- One lens for two places in a sensor: it turns a small red light source into a beam, and it images the returned spot on a detector.
- Datum: the flat shoulder of the seat.
- Parallel light at 680 nm entering from the front must focus about 8.2 mm behind the shoulder. Focal length about 9 mm.
- Seat: centring bore 5.15 mm across and 0.5 mm deep, then a cone that narrows.
- The lens stands in an opening 6.6 mm wide. A window lies 2.3 mm in front of the shoulder.
- As much light as the seat passes.
- -25 to 55 °C, enclosed, no load.
- 200,000 a year.

Polycarbonate's high index, about 1.577 in red, gives a short focus from a gentle curve: 5.25 mm radius / 0.577 = 9.1 mm. Both faces come from polished mould halves.

The front is an ellipsoid with conic constant -0.6, because a sphere of this aperture would blur the focus. The back is flat. The crown stands 1.7 mm above the shoulder, 0.6 mm short of the window. With 2.2 mm of plastic on the axis, the focus falls 8.2 mm behind the shoulder.

The outline starts as a 7 mm circle and is cut to 6.2 mm across four flats. That leaves 0.2 mm each side in the opening. The flats cost no light, as the seat already limits the beam to 5.1 mm at the shoulder, which makes it 5.5 mm at the crown.

A 5.1 mm spigot, 0.5 mm long, centres the lens within 0.025 mm of its seat. The flats also give the gate a place where its scar stays inside the 7 mm circle. The scar must be trimmed to 0.1 mm or less, as the opening's wall is only 0.2 mm from the flat.

CAD program (build123d, mm):

```python
"""Lens."""

from math import sqrt
from build123d import *

LENS_D = 7
LENS_R = 5.25
LENS_CONIC = -0.6
LENS_RIM = 0.5
LENS_FLATS = 6.2
SPIGOT_D = 5.1

across, along = LENS_R / sqrt(1 + LENS_CONIC), LENS_R / (1 + LENS_CONIC)
with BuildPart() as lens:
    with BuildSketch(Plane.XZ):
        Polygon((0, -LENS_RIM), (SPIGOT_D / 2, -LENS_RIM), (SPIGOT_D / 2, 0), (LENS_D / 2, 0), (LENS_D / 2, LENS_R), (0, LENS_R), align=None)
        with Locations((0, LENS_RIM - along * sqrt(1 - (LENS_D / 2 / across) ** 2))):
            Ellipse(across, along, mode=Mode.INTERSECT)
    revolve(axis=Axis.Z)
    Box(LENS_FLATS, LENS_FLATS, LENS_D, mode=Mode.INTERSECT)

result = lens.part
```
